Design the moving plate of a dispensing head's vertical axis. Datum: level with the middle of its guide blocks, on the rail seat, in the head's middle plane 13 to the right of the rail's middle; u down, v to the right as seen from the front, h forward.

- Two blocks at u ±23, v -13, tops at h 16; M3 threads 20 along u, 25 along v.
- Belt, pulley and idler fork lie beyond v 5.6 and rise to h 23. The belt's anchor meets h 24, with M4 at u -11 and 0, v 9.65.
- Tool block, 28 x 60, on the front at u 153; M4 threads at u 146 and 160, v ±23.
- Balance spring's post: M4 at u 41, v -42, on h 28.
- Home flag: M3 from behind at u -59.5 and -50.5, v -24.
- Upper buffer meets u -65 at v -13; the lower one meets u 47 at v -42.
- The idler's lock screw must be reachable at u 50, v 11.
- Passage at the bottom: 68 wide, from h 15.

Load: 35 N, 117 ahead of the seat. 300 wanted yearly.

The tool hangs well below the guides, so the slide is a long plate: 232 x 60 x 12, milled from 6061-T6 and light enough for the axis to lift.

Along one side a rebate, 25 wide and 8 deep, clears belt, pulley and fork. The remaining L-section still has about 950 mm³ of modulus. The load's moment, 35 N x 95 mm = 3,300 N mm, gives about 3.5 MPa.

One ear reaches out to v -49. It carries the spring's post on its front, and its lower edge lands on the buffer, so a single projection does both. Radii of 5.5 where it joins the plate spare the corners.

Screws for the tool block are countersunk from behind, because the rail and belt side has no room for heads. A 6 mm hole lets a key through to the idler's lock screw, so the belt can be tensioned with the slide in place.

Block seats and rebate are cut in the same set-up.

The part in build123d (millimetres):

```python
"""Z slide."""

import math
from build123d import *

RIGHT = (1, 0, 0)
BACK = (0, 1, 0)
FRONT = (0, -1, 0)
UP = (0, 0, 1)
DOWN = (0, 0, -1)
SIDES = (-1, 1)
CUT = Mode.SUBTRACT
PITCH = {3: 0.5, 4: 0.7, 5: 0.8, 6: 1, 10: 1.5}
CLEARANCE = {3: 3.4, 4: 4.5, 5: 5.5, 6: 6.6, 10: 11}
COUNTERBORE = {3: (6.5, 3.5), 4: (8, 4.5), 5: (10, 5.5), 6: (11, 6.5)}  # diameter, depth
SUNK_HEAD = 9  # ISO 10642, M4
PLATE_T = 10
RAIL_W = 15
RAIL_PITCH = 40
RAIL_PIN = 3
BLOCK_TOP = 16
BLOCK_HOLES = (20, 25)
CARRIAGE_T = 12
CHANNEL_HALF = 19
CHANNEL_TOP = 24
CARRIAGE_TOP = BLOCK_TOP + CARRIAGE_T
BELT_PITCH = 3
BELT_BACK = 0.8
PULLEY_TEETH = 20
PITCH_R = PULLEY_TEETH * BELT_PITCH / (2 * math.pi)
FORK_LOCKS = [(19.5, s * 13) for s in SIDES]
ANCHOR_T = 8
ANCHOR_SCREW = 5.5
OVERRUN = 2  # from each end of the working travel to its buffer
FLAG_SCREWS = [(s * 4.5, 13) for s in SIDES]


class Slide:
    """The layout of one axis in its own frame."""

    def __init__(self, name, origin, along, normal, on, moves, rails, pin_side, rail_length, rail_middle, block_pitch, pose, travel, motor, idler, belt, anchor, sensor, flag):
        self.name, self.on, self.moves = name, on, moves
        self.frame = Plane(origin, x_dir=along, z_dir=normal).location
        self.along, self.normal, self.pose, self.carriage = along, normal, pose, self.frame * Pos(pose, 0, 0)
        self.ends = [rail_middle + s * (travel / 2 + OVERRUN) - pose for s in SIDES]
        self.rail_length, self.rails = rail_length, [(rail_middle, v) for v in rails]
        self.pins = [(rail_middle + k * (rail_length / 2 - RAIL_PITCH), v + pin_side * math.copysign((RAIL_W + RAIL_PIN) / 2, v)) for v in rails for k in (-1, 0, 1)]
        self.blocks = [(s * block_pitch / 2, v) for s in SIDES for v in rails]  # on the carriage
        self.motor, self.idler, self.sensor = (motor, belt), (idler, belt), sensor
        self.anchor = (anchor, belt - PITCH_R - BELT_BACK)  # on the carriage, at the belt's back
        self.flag = Pos(flag, sensor[1], BLOCK_TOP) * Rot(0, 0, 180 if sensor[1] > max(rails) else 0)


COLUMN_Y = 378
COLUMN_COVER_HALF = 62
COLUMN_FRONT = COLUMN_Y - COLUMN_COVER_HALF
BEAM_Z = 510
X = Slide("X", (0, COLUMN_FRONT, BEAM_Z), RIGHT, FRONT, "frame", "head", rails=(-35, 35), pin_side=1, rail_length=420, rail_middle=0, block_pitch=64,
          pose=-25, travel=300, motor=-180, idler=186, belt=0, anchor=2.5, sensor=(-157, 58), flag=0)
HEAD_SPACER_T = 6
Z_SEAT_Y = COLUMN_FRONT - CARRIAGE_TOP - HEAD_SPACER_T - PLATE_T
Z = Slide("Z", (X.pose, Z_SEAT_Y, BEAM_Z), DOWN, FRONT, "head", "tooling", rails=(-13,), pin_side=1, rail_length=200, rail_middle=6, block_pitch=46,
          pose=31, travel=100, motor=-111, idler=84, belt=24, anchor=-5.5, sensor=(-106, -37), flag=-55)
SLIDE_HALF, SLIDE_U, EAR_U, EAR_W, SPRING_V = 30, (-65, 167), 41, 12, -42
KEY_HOLE, KEY_HOLE_AT = 6, (50, Z.idler[1] + FORK_LOCKS[0][1])  # over the fork's inner lock screw, near the bottom of the stroke
TOOL_SPACER_U = 153
SPACER_REAR_PITCH = (14, 46)


def spot(x, y, z, way=UP):
    return Plane((x, y, z), x_dir=BACK if way[0] else RIGHT, z_dir=way).location


def spots(points, z, way=UP):
    return [spot(x, y, z, way) for x, y in points]


def within(frame, places):
    return [frame * place for place in places]


def sunk(places, depth):
    return [place * Pos(0, 0, -depth) for place in places]


def around(centres, offsets):
    return [(x + dx, y + dy) for x, y in centres for dx, dy in offsets]


def corners(pitch_x, pitch_y, centre=(0, 0)):
    return around([centre], [(a * pitch_x / 2, b * pitch_y / 2) for a in SIDES for b in SIDES])


def pair(pitch, centre=(0, 0)):
    return around([centre], [(s * pitch / 2, 0) for s in SIDES])


def block(xs, ys, zs, mode=Mode.ADD):
    with Locations((sum(xs) / 2, sum(ys) / 2, sum(zs) / 2)):
        Box(abs(xs[1] - xs[0]), abs(ys[1] - ys[0]), abs(zs[1] - zs[0]), mode=mode)


def both(half, middle=0):
    return middle - half, middle + half


def rod(d, span, places=(Location(),), mode=Mode.ADD):
    """A cylinder along the z of each place."""
    with Locations(*sunk(places, -sum(span) / 2)):
        Cylinder(d / 2, abs(span[1] - span[0]), mode=mode)


def outline(plane, points):
    """A polygon; a third number rounds that corner."""
    with BuildSketch(plane) as sketch:
        turn = sum(a[0] * b[1] - a[1] * b[0] for a, b in zip(points, points[1:] + points[:1]))
        Polygon(*[p[:2] for p in (points if turn > 0 else points[::-1])], align=None)
        for x, y, radius in (p for p in points if len(p) == 3):
            fillet(sketch.vertices().sort_by_distance((x, y, 0))[0], radius)
    return sketch.sketch


def prism(axis, points, span, mode=Mode.ADD):
    """An outline in the two other coordinates, extruded along x, y or z."""
    plane = {"x": Plane.YZ.offset(min(span)), "y": Plane.XZ.offset(-max(span)), "z": Plane.XY.offset(min(span))}[axis]
    extrude(outline(plane, points), abs(span[1] - span[0]), dir=plane.z_dir, mode=mode)


def drilled(places, d, depth):
    rod(d, (-depth, 0), places, CUT)


def tapped(places, size, depth, blind=False):
    """A thread at its major diameter; a blind one is drilled three pitches deeper."""
    drilled(places, size, depth)
    if blind:
        drilled(places, size - PITCH[size], depth + 3 * PITCH[size])


def coned(places, d, mouth):
    with Locations(*places):
        Cone(d / 2, mouth / 2, (mouth - d) / 2, align=(Align.CENTER, Align.CENTER, Align.MAX), mode=CUT)


def counterbored(places, size, depth):
    drilled(places, CLEARANCE[size], depth)
    drilled(places, *COUNTERBORE[size])


def countersunk(places, depth):
    drilled(places, CLEARANCE[4], depth)
    coned(places, CLEARANCE[4], SUNK_HEAD)


def block_spots(axis):
    return spots(around(axis.blocks, corners(*BLOCK_HOLES)), CARRIAGE_TOP)


def anchor_spots(axis):
    return spots(pair(2 * ANCHOR_SCREW, (axis.anchor[0], axis.anchor[1] - ANCHOR_T / 2)), CARRIAGE_TOP)


def carriage_holes(axis):
    """Holes for the guide blocks, the belt anchor and the home flag."""
    counterbored(block_spots(axis), 3, CARRIAGE_T)
    countersunk(anchor_spots(axis), CARRIAGE_T)
    tapped(within(axis.flag, spots(FLAG_SCREWS, 0, DOWN)), 3, CARRIAGE_T)


def slide_spots():
    return [spot(u, v, CHANNEL_TOP if v > 0 else BLOCK_TOP, DOWN) for u, v in corners(*SPACER_REAR_PITCH, (TOOL_SPACER_U, 0))]


top, bottom = SLIDE_U
(ear_top, ear_bottom), tip = both(EAR_W / 2, EAR_U), SPRING_V - 7
with BuildPart() as slide:
    prism("z", [(top, SLIDE_HALF), (top, -SLIDE_HALF), (ear_top, -SLIDE_HALF, 5.5), (ear_top, tip, 2), (ear_bottom, tip, 2), (ear_bottom, -SLIDE_HALF, 5.5),
                (bottom, -SLIDE_HALF), (bottom, SLIDE_HALF)], (BLOCK_TOP, CARRIAGE_TOP))
    block(SLIDE_U, (Z.motor[1] - CHANNEL_HALF, SLIDE_HALF), (BLOCK_TOP, CHANNEL_TOP), CUT)  # clears belt, pulley and fork
    carriage_holes(Z)
    tapped([spot(EAR_U, SPRING_V, CARRIAGE_TOP)], 4, CARRIAGE_T)
    countersunk(slide_spots(), CARRIAGE_T)
    drilled(spots([KEY_HOLE_AT], CARRIAGE_TOP), KEY_HOLE, CARRIAGE_T)

result = slide.part
```
